- Common footing for two magazine tables, a packing nest and a tool stand, so that they keep their places to each other when the set is moved on its bench.
- Datum: middle of the conveyor frame's front edge; x right, y back.
- Posts, 20 square, each with an M5 thread in its lower end. Tables: x 624 and 902, at y 570, 670, 870 and 970. Nest: x 498 and 596, y 570 and 880. Tool stand: x 405 and 475, y 532 and 948.
- A circuit board on M3 spacers: (825 and 965, 710 and 780), (887, 730 and 760).
- The bench is flat, with slots for M6 nuts along x at y = 540, 580 and so on to 1100.
- Free area: x 168 to 1100, y 505 to 1120.
- Load: a table is knocked sideways with 200 N, 211 above the plate.
- 60 a year.

Sixteen posts and a board must keep their places, so one flat plate is the answer. It is 710 × 485, with 10 mm corners. At the left, front and back it ends 7 to 20 mm outside the posts; at the right it runs on past the board, to x 1095. Laser-cut 6061 plate is flat enough as bought and light enough to carry: 710 × 485 × 8 × 2.7 g/cm³ is 7.4 kg. Steel would be three times that.

The posts are screwed from below, and the plate lies flat on the bench, so those holes are countersunk. An M5 head takes 2.9 mm. With 8 mm of plate, 5 remain under it. Knocked sideways, a table bends its four posts, which have no braces, each with at most 200/4 × 211 = 10 550 N mm at its foot. Over the 10 mm from its screw to its edge, that pulls the screw with 1055 N. A tightened M5 clamps with several times that, so the foot stays shut.

Four Ø6.6 holes at x 515 and 1000, y 540 and 980, meet the first and last slot under the plate. The six board holes are tapped M3 right through. Holes are drilled in a jig, then the plate is anodised.

The model, in FreeCAD:

```python
"""Packing plate."""

import FreeCAD as App
import Part
from FreeCAD import Vector

CLEARANCE = {2.5: 2.9, 3: 3.4, 4: 4.5, 5: 5.5, 6: 6.6, 8: 9}
SUNK = 2.24  # ISO 10642 head, in diameters
PACKING_PLATE = (385, 1095, 515, 1000, 8)
PACKING_SCREWS = [(x, y) for x in (515, 1000) for y in (540, 980)]
MAGAZINE_X = 782
MAGAZINE_Y = (620, 920)
TABLE_POSTS = [(x, y) for x in (-158, 120) for y in (-50, 50)]
NEST_AT = (547, 725)
NEST_POSTS = [(x, y) for x in (-49, 49) for y in (-155, 155)]
TOOLS_AT = (440, 740)
TOOLS_POSTS = [(x, y) for x in (-35, 35) for y in (-208, 208)]
TERMINAL_AT = (895, 745)
TERMINAL_HOLES = [(x, y) for x in (-70, 70) for y in (-35, 35)] + [(-8, -15), (-8, 15)]


def shifted(points, by):
    return [(u + by[0], v + by[1]) for u, v in points]


def plain(places, diameter, depth):
    return [Part.makeCylinder(diameter / 2, depth, Vector(x, y, 0)) for x, y in places]


def drilled(places, size, depth):
    return plain(places, CLEARANCE[size], depth)


def countersunk(places, size, depth):
    rim, hole = SUNK * size / 2, CLEARANCE[size] / 2
    sink = rim - hole
    head = Part.makeCone(rim, hole, sink)
    shank = Part.makeCylinder(hole, depth - sink, Vector(0, 0, sink))
    tool = head.fuse(shank)
    return [tool.translated(Vector(x, y, 0)) for x, y in places]


def packing_posts():
    tables = [p for y in MAGAZINE_Y for p in shifted(TABLE_POSTS, (MAGAZINE_X, y))]
    return tables, shifted(NEST_POSTS, NEST_AT), shifted(TOOLS_POSTS, TOOLS_AT)


x0, x1, y0, y1, thick = PACKING_PLATE
plate = Part.makeBox(x1 - x0, y1 - y0, thick, Vector(x0, y0, 0))
plate = plate.makeFillet(10, [e for e in plate.Edges if e.BoundBox.ZLength > thick / 2])

holes = countersunk(sum(packing_posts(), []), 5, thick)
holes += drilled(PACKING_SCREWS, 6, thick)
holes += plain(shifted(TERMINAL_HOLES, TERMINAL_AT), 3, thick)  # tapped M3

result = plate.cut(holes)
Part.show(result)
```
